- The last gear of a small camera's tilt drive; it sits on the head's pivot and turns it through 180°.
- Pivot: Ø3.2 mm plastic pin with two flats 2.2 mm apart, 1.6 mm long.
- It meshes with an idler of 33 teeth, module 0.4, pressure angle 20°, whose axis is 10.6 mm away. The idler has 0.15 mm of play on its stud. When the head looks straight ahead, the flats are level and the idler's axis lies behind the pivot, 11.5° below level; a tooth of this gear then points at it.
- Room along the axis: 2.1 mm between the bracket and the cover, which also keeps the gear from sliding off.
- A clutch upstream slips when the head is forced with 25 mN m; no tooth may break before that.
- No lubrication by the user, 0 to 40 °C.
- 200,000 a year.

The distance fixes the tooth count: 2 x 10.6 / 0.4 - 33 = 20. That gives a pitch radius of 4 mm, so 25 mN m is 6.3 N at the teeth. The face is 1.6 mm wide, as long as the flats. At the tip of a tooth this load bends it with 5.8 N. With sharp corners the root would be 0.63 mm thick, 0.84 mm below the load, and its stress 6 x 5.8 x 0.84 / (1.6 x 0.63²) = 46 MPa.

The corners would raise this by half or more, to at least 69 MPa. Acetal yields at about 65 MPa, so a tooth could break before the clutch slips. The roots therefore have a radius of 0.12 mm, which still clears the idler's tips. The stress is then 6 x 5.8 x 0.77 / (1.6 x 0.66²) = 38 MPa, and 1.4 times that, 53 MPa, at the rounded corner.

With that radius acetal bears the load, and it runs dry. The gear is injection moulded, teeth and bore in the same half of the mould so that they stay concentric, and fed at three points on its face so that it comes out round.

Each tooth is 0.025 mm thin. With an idler made the same way this leaves 0.05 mm of backlash, so ordinary mouldings do not bind.

The bore copies the pin with its two flats but is 0.04 mm tighter. It presses on without slack, and the flats carry the torque.

The part in CadQuery (millimetres):

```python
"""Head gear, centred on the pivot: z points away from the head, y to the rear along the flats, x down."""

import math
import cadquery as cq

DRIVE_PIN_D = 3.2
DRIVE_FLATS = 2.2
GEAR_W = 1.6
MODULE = 0.4
HEAD_TEETH = 20
BACKLASH = 0.05
ROOT_R = 0.12  # with sharp roots a tooth could break before the clutch slips
GEAR_LINE = -11.5


def polar(r, angle):
    return r * math.cos(math.radians(angle)), r * math.sin(math.radians(angle))


def gear_blank(teeth, first):
    """Involute teeth of 20 degrees; the first tooth points along the given angle."""
    pitch = MODULE * teeth / 2
    base, tip, root = pitch * math.cos(math.radians(20)), pitch + MODULE, pitch - 1.25 * MODULE
    involute = lambda r: math.tan(a := math.acos(min(base / r, 1))) - a
    half = lambda r: math.degrees((math.pi * MODULE - BACKLASH) / (4 * pitch) + involute(pitch) - involute(r))
    start = max(base, root)
    middle = (start + tip) / 2
    outline = cq.Workplane("XY").moveTo(*polar(root, first - half(start)))
    for k in range(teeth):
        a, b = first + 360 * k / teeth, first + 360 * (k + 1) / teeth
        outline = (
            outline.lineTo(*polar(start, a - half(start)))
            .threePointArc(polar(middle, a - half(middle)), polar(tip, a - half(tip)))
            .lineTo(*polar(tip, a + half(tip)))
            .threePointArc(polar(middle, a + half(middle)), polar(start, a + half(start)))
            .lineTo(*polar(root, a + half(start)))
            .lineTo(*polar(root, b - half(start)))
        )
    return (
        outline.close()
        .extrude(GEAR_W)
        .edges("|Z")
        .filter(lambda e: math.hypot(e.Center().x, e.Center().y) < root + 0.01)
        .fillet(ROOT_R)
    )


drive_hole = (
    cq.Workplane("XY")
    .circle(DRIVE_PIN_D / 2 - 0.02)
    .extrude(GEAR_W)
    .intersect(cq.Workplane("XY").rect(DRIVE_FLATS - 0.04, DRIVE_PIN_D).extrude(GEAR_W))
)

result = gear_blank(HEAD_TEETH, 90 + GEAR_LINE).cut(drive_hole)
```
